The ankle of a walking exoskeleton turns on a 10 mm steel pin across a 28 mm thick block. This part closes the block's outer side and holds that end of the pin without play. With the pin as origin, x forward and y up in mm, the block reaches x = ±54 and y = -70 to 42. It has M4 tapped holes at (49, -65), (-49, -65), (50, -3) and (-50, 18), and 5 mm dowels at (-42.5, 36) and (0, -64). Two 25 mm die springs stand in open pockets at x = ±32, from y = -63 to -5, and must not escape sideways. The pin loads this side with up to 1.5 kN. The same part should serve left and right feet, on clinic floors, at 200 a year.

One flat plate can be the pin's bearing wall and the springs' side guard at once. I use 4 mm 5052 sheet, laser cut. The pin then presses on 10 x 4 mm, 38 MPa at 1.5 kN, which this alloy carries.

The pin's hole is 9.97 mm, a press fit, so the pin cannot work loose as the ankle rocks. It and the two dowel holes are finished in a jig, since a laser edge is too rough for a fit. The dowels carry the pin's load into the block. The screws only clamp, so their holes are 4.5 mm.

The outline covers the block's lower part in full and so closes both spring pockets. Its upper front corner is cut off at a slant. All holes go straight through without countersinks, so the plate fits either foot. It is tumbled and anodised.

The model, in FreeCAD:

```python
"""Ankle plate."""

import math
import FreeCAD as App
import Part
from FreeCAD import Vector

ANKLE_HALF = 54
ANKLE_FOOT = -70
ANKLE_TOP = 42
ANKLE_SEAT = 9.97
ANKLE_PLATE_T = 4
ANKLE_OUTLINE = [(ANKLE_HALF, 6, 6), (20, ANKLE_TOP, 6), (-47, ANKLE_TOP, 6), (-ANKLE_HALF, 35, 6)]
ANKLE_SCREWS, ANKLE_DOWELS = [(49, -65), (-49, -65), (50, -3), (-50, 18)], [(-42.5, 36), (0, -64)]
CLEAR = {3: 3.4, 4: 4.5, 5: 5.5, 6: 6.6, 8: 9}


def outline(*corners):
    """A face through corners (x, y, radius)."""
    points, runs = [Vector(x, y, 0) for x, y, r in corners], []
    for k, (corner, p) in enumerate(zip(corners, points)):
        before, after, r = points[k - 1], points[(k + 1) % len(points)], corner[2]
        a, b = (before - p).normalize(), (after - p).normalize()
        half = a.getAngle(b) / 2
        runs.append((p + a * (r / math.tan(half)), p + (a + b).normalize() * (r / math.sin(half) - r), p + b * (r / math.tan(half))))
    edges = []
    for last, run in zip(runs[-1:] + runs, runs):
        edges.append(Part.LineSegment(last[-1], run[0]).toShape())
        edges.append(Part.Arc(*run).toShape())
    return Part.Face(Part.Wire(edges))


def holes(places, d, depth):
    """Holes into the top face at these places."""
    return [Part.makeCylinder(d / 2, depth, Vector(x, y, ANKLE_PLATE_T - depth)) for x, y in places]


def ankle_plate_outline():
    return outline((-ANKLE_HALF, ANKLE_FOOT, 3), (ANKLE_HALF, ANKLE_FOOT, 3), *ANKLE_OUTLINE)


part = ankle_plate_outline().extrude(Vector(0, 0, ANKLE_PLATE_T))
part = part.cut(holes(ANKLE_SCREWS, CLEAR[4], ANKLE_PLATE_T))
part = part.cut(holes(ANKLE_DOWELS, 5, ANKLE_PLATE_T))
part = part.cut(holes([(0, 0)], ANKLE_SEAT, ANKLE_PLATE_T))

result = part
Part.show(result)
```
